Behind a robot's pedestal stands a box with a motor inside, lowered in from above. Its top needs a lid that a dealer can take off.

Measured from the waist axis, y to the rear, the opening runs from y = 97 to 185.5 and 45.5 to each side. The flat top round it has M3 threads at x = ±50, y = 102 and 184. It begins at y = 92, behind a step 2 mm high, and ends at y = 200, at the box's rear face. It is about 110 wide.

People will lean a hand on it, say 100 N. The room is dry, and the lid is in plain sight. We make 300 robots a year, with one lid each.

A flat sheet does this job; there is nothing to fold and no tool to pay for. I laser-cut it from 2 mm S235 and paint it, since it shows and would rust bare.

It is 108 wide and runs from y = 93 to 200. That leaves 1 mm to the pedestal's step and meets the rear edge. The overlap on the box is 8.5 mm at each side, enough for the screws. Corners are rounded to 4 mm.

Under a 100 N hand in the middle, a 2 mm plate on a 90 mm span sinks by about 0.06 mm, so it needs no ribs. Four 3.4 mm holes give the M3 screws some play.

The part in CadQuery (millimetres):

```python
"""Box lid."""

import cadquery as cq

CLEAR = {2.5: 2.9, 3: 3.4, 4: 4.5, 5: 5.5, 6: 6.6, 8: 9}
BOX_REAR = 200
LID_FRONT = 92
LID_SCREW = 50
LID_THICK, PANEL_HALF = 2, 54
LID_HOLES = [(x, y) for x in (LID_SCREW, -LID_SCREW) for y in (LID_FRONT + 10, BOX_REAR - 16)]

result = (
    cq.Workplane("XY")
    .center(0, (LID_FRONT + 1 + BOX_REAR) / 2)
    .rect(2 * PANEL_HALF, BOX_REAR - LID_FRONT - 1)
    .extrude(LID_THICK)
    .edges("|Z")
    .fillet(4)
    .faces(">Z")
    .workplane(origin=(0, 0, 0))
    .pushPoints(LID_HOLES)
    .hole(CLEAR[3])
)
```
